An indoor delivery robot is built in two tiers, with an open slot between them through which a laser scanner looks out. This part is one of eight that join the tiers, and it stays in sight. It stands on a steel plate and carries the upper tier's floor 43 mm higher; both have a 6.6 mm hole on its axis. From 5 to 8 mm above the lower plate it passes a plastic cover through a 16.5 mm hole. The tier above weighs about 600 N with its goods, and a push on the robot's head adds some 110 N of pull or pressure to the worst post. Spilled drinks and wet cloths reach it. The yearly need is 4,000.

At about 200 N the load is small: the ring round the thread has 148 mm², so it bears under 2 MPa. Looks, the scanner's view and firm seats decide the rest. A 15 mm bar passes the cover with 0.75 mm to spare all round and gives each end a broad face.

I turn it from stainless 303, which cuts freely and needs no coating that a cloth could wear. It is 43 mm long, with an M6 thread 12 mm deep in each end, so it fits either way up. Both ends are chamfered by 0.5 mm.

A smooth round post would spin while its second screw is tightened. A 4 mm cross hole at mid-length takes a tommy bar; it lies between the two blind threads, 2 mm clear of their drill points.

CAD program (FreeCAD, mm):

```python
"""Slot post."""

import FreeCAD as App
import Part
from FreeCAD import Vector

POST_D, POST_HOLE = 15, 4
TOP_Z = 179
TOP_T = 4
POST_THREAD = (6, 12)
BOX_Z = 226
PITCH = {2: 0.4, 3: 0.5, 4: 0.7, 5: 0.8, 6: 1}


def tapped_end(z, way, thread, depth):
    """A blind thread on the z axis, from the face at z (way 1: the upper face), with its drill's hole and a lead-in."""
    core = thread - PITCH[thread]
    bottom = depth + 4 * PITCH[thread]
    inward = Vector(0, 0, -way)

    def at(h):
        return Vector(0, 0, z - way * h)

    lead_in = Part.makeCone(thread / 2 + 0.3, thread / 2, 0.3, at(0), inward)
    return lead_in.multiFuse([
        Part.makeCylinder(thread / 2, depth - 0.3, at(0.3), inward),
        Part.makeCylinder(core / 2, bottom - depth, at(depth), inward),
        Part.makeCone(core / 2, 0, 0.3 * core, at(bottom), inward),
    ])


def spacer(d, length, thread, depth):
    ends = [tapped_end(0, -1, thread, depth), tapped_end(length, 1, thread, depth)]
    bar = Part.makeCylinder(d / 2, length)
    bar = bar.makeChamfer(0.5, [e for e in bar.Edges if isinstance(e.Curve, Part.Circle)])
    for end in ends:
        bar = bar.cut(end)
    return bar


def make_slot_post():
    length = BOX_Z - TOP_Z - TOP_T
    blank = spacer(POST_D, length, *POST_THREAD)
    hole = Part.makeCylinder(POST_HOLE / 2, 2 * POST_D, Vector(-POST_D, 0, length / 2), Vector(1, 0, 0))  # for a tommy bar
    return blank.cut(hole)


result = make_slot_post()
Part.show(result)
```
